A drone stands on four legs, one under each motor. With the datum on the floor below the motor's axis, the leg hangs from a flat metal mount whose underside is 70 mm up and reaches from 40 mm inboard to 26 mm outboard, 25 mm wide, but tapering from 9.5 mm outboard to an 8 mm nose; an 11 mm bore goes through it on the motor's axis. The mount offers two M3 threads 30 mm inboard, 19 mm apart, and a clearance hole 21 mm outboard for an M3 screw from above; four motor screw heads, 5.7 mm across and 1.65 mm high, stand out below it on a 19 mm circle. A rubber foot 8 mm across and 3 mm high goes underneath, one leg may take 88 N, the rotor blows down over it, and 120 are needed a year at -20 to +40 °C.

The leg has to be light, slim in the rotor's stream and broad at the top. A hollow, flaring shape does that, and printing in PA12 powder makes it without a mould.

It starts as a 9 mm round tip above the rubber foot and widens upward to 62 x 27 mm under the flange. The tip stands 15.5 mm outboard of the motor, which broadens the drone's stance. There 88 N over 64 mm² is only 1.4 MPa. Higher up the walls are roughly 2 mm thick. The hollow is open at the top, so loose powder falls out and the mount then covers it, except at its 11 mm bore, which lies under the motor.

The flange is 3 mm thick. A round recess 2 mm deep clears the motor's screw heads. The two inboard screws come from below, with seats cut into the flare for their heads. The outboard one comes from above into a brass insert, in a boss inside the toe.

CAD program (CadQuery, mm):

```python
"""Leg. Origin on the floor under the motor's axis, x outward."""

import cadquery as cq

Z_BELLY = 70
M3_CLEAR = 3.4
M3_INSERT = 4
CLAMP_PITCH = 19
MOUNT_NOSE = 26
LEG_SCREW_BACK = -30
LEG_SCREW_NOSE = 21
LEG_ROWS = [(3, 11, 20, 9), (14, 8.5, 21, 11), (25, 5.5, 22, 13), (36, 2, 23, 15), (46, -3, 24, 17.5), (54, -9, 24.5, 20), (60, -17, 25, 23), (64, -25, 25, 25), (68, -37, 25, 27)]
LEG_HOLLOW = [(12, 10.5, 19, 7), (34, 4.5, 21, 11), (52, -5, 22.5, 16), (62, -16, 23, 20), (71, -32, 23, 23)]
LEG_FLANGE_T, LEG_FLANGE_W, LEG_FLANGE_BACK = 3, 28, -44
MOTOR_PCD = 19
LEG_HOLES = [(LEG_SCREW_BACK, side * CLAMP_PITCH / 2) for side in (1, -1)]


def loft_rows(rows):
    wires = [
        cq.Wire.makeEllipse(
            (outer - inner) / 2,
            width / 2,
            cq.Vector((inner + outer) / 2, 0, z),
            cq.Vector(0, 0, 1),
            cq.Vector(1, 0, 0),
        )
        for z, inner, outer, width in rows
    ]
    return cq.Workplane(obj=cq.Solid.makeLoft(wires))


belly = cq.Workplane("XY", origin=(0, 0, Z_BELLY))

flange = (
    belly.center((MOUNT_NOSE + LEG_FLANGE_BACK) / 2, 0)
    .slot2D(MOUNT_NOSE - LEG_FLANGE_BACK, LEG_FLANGE_W)
    .extrude(-LEG_FLANGE_T)
)
leg = loft_rows(LEG_ROWS).union(flange).cut(loft_rows(LEG_HOLLOW))

insert_post = (
    cq.Workplane("XY", origin=(LEG_SCREW_NOSE - 0.5, 0, Z_BELLY))
    .circle(M3_INSERT - 0.2)
    .extrude(-10)
)
insert_hole = (
    cq.Workplane("XY", origin=(LEG_SCREW_NOSE, 0, Z_BELLY))
    .circle(M3_INSERT / 2)
    .extrude(-8)
)
leg = leg.union(insert_post).cut(insert_hole)

# clears the heads of the motor screws
motor_recess = cq.Workplane("XY", origin=(0, 0, Z_BELLY)).circle(MOTOR_PCD / 2 + 3.3).extrude(-2)
screw_holes = (
    cq.Workplane("XY", origin=(0, 0, Z_BELLY))
    .pushPoints(LEG_HOLES)
    .circle(M3_CLEAR / 2)
    .extrude(-LEG_FLANGE_T)
)
# seats for the heads
head_seats = (
    cq.Workplane("XY", origin=(0, 0, Z_BELLY - LEG_FLANGE_T))
    .pushPoints(LEG_HOLES)
    .circle(3.2)
    .extrude(-8)
)
leg = leg.cut(motor_recess).cut(screw_holes).cut(head_seats)

result = leg
```
